Inside each hollow plastic shoulder of a drone's body, something must carry the arm's bending into the frame. Measure outward from the body's centre and up from the arm's axis. The rotor, 600 mm out, pulls up with 120 N at proof load. The arm's socket begins at 304 mm, and glass tapes tie it to this part from 277 mm on. Above, a flat ring has its underside at +48 mm, from 131.5 to 152.5 mm out. Below, a floor beam runs along the arm to about 105 mm; its upright side is free from -49 to -44 mm. The shoulder's inside is about 64 mm high at 175 mm and 45 mm at the socket. Battery packs and their cradle fill the space within 105 mm of the centre, above -30 mm. Motor wires must pass from the socket into the shoulder. We need 1,200 a year.

The bending wants height, so I stand a sheet on edge along the arm and let its outline follow the shell's inside, where it is bonded. At the ring the moment is 120 N x 458 mm = 55 N m, and over 95 mm of height that gives 580 N at top and bottom.

A laser-cut blank of 0.8 mm 5052-H32 with one bend does this. The bend makes a flange 20 mm long and 10 wide that bonds flat under the ring. The low toe starts 70 mm out and laps about 35 mm of the floor beam's side. Between toe and flange the edge turns through a 40 mm radius, which passes under the packs and avoids a sharp corner where the load turns.

Round windows of 42, 42 and 32 mm take out metal near the middle height and leave 4 mm between them. The last, 34 mm, is open toward the socket for the wires. I estimate a peak of 160 MPa at proof load, still to be tested; the sheet yields near 190.

The bare edge is too thin to take the load from the glass tapes. At 277 mm the moment is 120 N x 323 mm = 39 N m, and over 51 mm of height that gives up to 760 N at top and bottom. The sheet ends at 300 mm, so 23 mm of edge, 0.8 mm thick, would carry 41 MPa, more than an epoxy joint holds. Along the tapes, above and below, I therefore have a fillet of thickened epoxy run up both sides of the sheet, 4 mm high and 4 mm wide; that brings the bond down to about 4 MPa. Beside the last window the sheet is still over 5 mm high, so the fillets fit. They are laid through the shoulder's open tip, before the socket goes in, and stop at the sheet's end, clear of the socket.

CAD program (CadQuery, mm):

```python
"""Shoulder rib. Bonded in along both edges, it takes the arm's bending to the hatch ring above and the floor plate below."""

import math
import cadquery as cq

DIAGONAL = 1200
GLUE = 0.1  # bond line of epoxy, on etched and primed faces
RAW_GLUE = 0.2  # bond line on a raw tube or a formed skin; between skin and metal the adhesive is elastic (structural polyurethane)
WALL = 1.1  # of the vacuum-formed skin
TAPE_T = 0.25
TAPE_END, TIP_TAPE_L = 317, 40  # all tapes lap the socket; a strip above and below ties it to the shoulder rib
CROWN_TOP = 122.5
CROWN_R = 201  # one sphere runs over the lid and the body's rim
WAIST_D = 365
WAIST_R = 35
BELLY = -51
BELLY_FLAT_D = 228
SHOULDER_D = 48  # at the tip
SHOULDER_END = 323.5
SHOULDER_ROWS = [(140, 38, 33), (175, 38, 33), (205, 37.5, 32.5), (235, 36, 31.5), (260, 32, 29.5), (283, 26.5, 26), (302, SHOULDER_D / 2, SHOULDER_D / 2)]  # from the centre, half width, half height
SHOULDER_BLEND = 26
LEDGE = 50.5
CROWN_CENTRE = CROWN_TOP - CROWN_R
RING_T = 1.2
WEB_T, WEB_TOE, WEB_KNEE, WEB_KNEE_R, WEB_END = 0.8, 70, (132, -22), 40, 300  # from the body's centre; the knee clears deck and packs
WEB_FLANGE_L, WEB_FLANGE_W = 20, 10  # under the ring
WEB_WINDOWS = [(176, 42), (222, 42), (263, 32), (300, 34)]  # place and diameter; the last is open toward the socket, for the leads
BACKING_R = 2
FLOOR_H = 6
FLOOR_RIB_T = 1.5
FLOOR_FOOT_T = 0.8
BEND_R = 1
TAPED = WALL + TAPE_T + 2 * GLUE  # skin, tape and both bond lines
RING_BOTTOM = LEDGE - WALL - RAW_GLUE - RING_T
FLOOR = BELLY + WALL + RAW_GLUE
FLOOR_TOP = FLOOR + FLOOR_H
WEB_SIDE = FLOOR_RIB_T / 2 + GLUE + WEB_T / 2  # each shoulder rib laps the outer side of a beam of the floor plate


def lens(inset):
    """The round body with its crown, inset from the outer skin."""
    waist_x = WAIST_D / 2 - WAIST_R
    waist = cq.Vector(waist_x, CROWN_CENTRE + math.sqrt((CROWN_R - WAIST_R) ** 2 - waist_x**2))
    rise = waist.y - BELLY
    bilge_r = ((waist_x - BELLY_FLAT_D / 2) ** 2 + rise**2 - WAIST_R**2) / (2 * (rise - WAIST_R))
    below = waist + (waist - cq.Vector(BELLY_FLAT_D / 2, BELLY + bilge_r)).normalized() * (WAIST_R - inset)
    above = waist + (waist - cq.Vector(0, CROWN_CENTRE)).normalized() * (WAIST_R - inset)
    return (
        cq.Workplane("XZ")
        .moveTo(0, CROWN_TOP - inset)
        .lineTo(0, BELLY + inset)
        .lineTo(BELLY_FLAT_D / 2, BELLY + inset)
        .radiusArc((below.x, below.y), inset - bilge_r)
        .radiusArc((above.x, above.y), inset - WAIST_R)
        .radiusArc((0, CROWN_TOP - inset), inset - CROWN_R)
        .close()
        .revolve(360, (0, 0, 0), (0, 1, 0))
        .rotate((0, 0, 0), (0, 0, 1), 180)  # the seam lies away from the shoulder
    )


def shoulder(inset, end):
    """One shoulder, along +X."""
    rows = [
        cq.Workplane("YZ", origin=(x, 0, 0)).ellipse(half_width - inset, half_height - inset).val()
        for x, half_width, half_height in SHOULDER_ROWS
    ]
    start = SHOULDER_ROWS[-1][0]
    # the tip is round, for the socket
    tip = cq.Workplane("YZ", origin=(start, 0, 0)).circle(SHOULDER_D / 2 - inset).extrude(end - start)
    return cq.Workplane(obj=cq.Solid.makeLoft(rows)).union(tip)


def hull(inset, end):
    """The closed body with one shoulder reaching to end, inset from the outer skin."""

    def is_root(edge):
        middle = edge.positionAt(0.5)
        return edge.geomType() == "BSPLINE" and math.hypot(middle.x, middle.y) < WAIST_D / 2 + 1

    body = lens(inset).union(shoulder(inset, end))
    return body.edges().filter(is_root).fillet(SHOULDER_BLEND + inset)


def upright_slice(solid):
    """The solid's section in the plane of the rib, laid flat and as thick as the sheet."""
    laid = solid.rotate((0, 0, 0), (1, 0, 0), -90).translate((0, 0, WEB_SIDE + WEB_T / 2))
    section = laid.val().intersect(cq.Face.makePlane(DIAGONAL, DIAGONAL))
    return cq.Workplane(obj=cq.Solid.extrudeLinear(section.Faces()[0], cq.Vector(0, 0, WEB_T)))


WEB_TOP = RING_BOTTOM - GLUE - WEB_T - BEND_R


def shoulder_rib_sheet():
    """X runs out along the arm and Y up; the edges follow the inside of belly, shoulder, tip tapes and crown."""
    skin = upright_slice(hull(WALL + RAW_GLUE, SHOULDER_END))
    taped = upright_slice(shoulder(TAPED, SHOULDER_END))
    tape_room = (
        cq.Workplane("XY", origin=(TAPE_END - TIP_TAPE_L / 2, 0, 0))
        .box(TIP_TAPE_L + 2, 2 * SHOULDER_D, WEB_T, centered=(True, True, False))
        .cut(taped)
    )
    sole = FLOOR + FLOOR_FOOT_T + GLUE
    sheet = (
        cq.Workplane("XY")
        .polyline([(WEB_TOE, sole), (WEB_END, sole), (WEB_END, WEB_TOP), (WEB_KNEE[0], WEB_TOP), WEB_KNEE, (WEB_TOE, FLOOR_TOP)])
        .close()
        .extrude(WEB_T)
        .edges("|Z")
        .edges(cq.selectors.NearestToPointSelector((*WEB_KNEE, WEB_T / 2)))
        .fillet(WEB_KNEE_R)
        .intersect(skin)
        .cut(tape_room)  # at assembly, epoxy fillets 4 x 4 join both sides of this edge to the tapes
    )
    for x, d in WEB_WINDOWS:
        sheet = sheet.cut(cq.Workplane("XY", origin=(x, 0, 0)).circle(d / 2).extrude(WEB_T))
    return sheet


def flange(length, height, thickness):
    """Bent up from the top edge of the sheet, from the knee outward."""
    outer = BEND_R + thickness
    return (
        cq.Workplane("YZ", origin=(WEB_KNEE[0], WEB_TOP, 0))
        .moveTo(0, 0)
        .radiusArc((outer, outer), -outer)
        .lineTo(outer, height)
        .lineTo(BEND_R, height)
        .lineTo(BEND_R, outer)
        .radiusArc((0, thickness), BEND_R)
        .close()
        .extrude(length)
        .edges("|Y and >Z")
        .fillet(BACKING_R)
    )


result = shoulder_rib_sheet().union(flange(WEB_FLANGE_L, WEB_FLANGE_W, WEB_T))
```
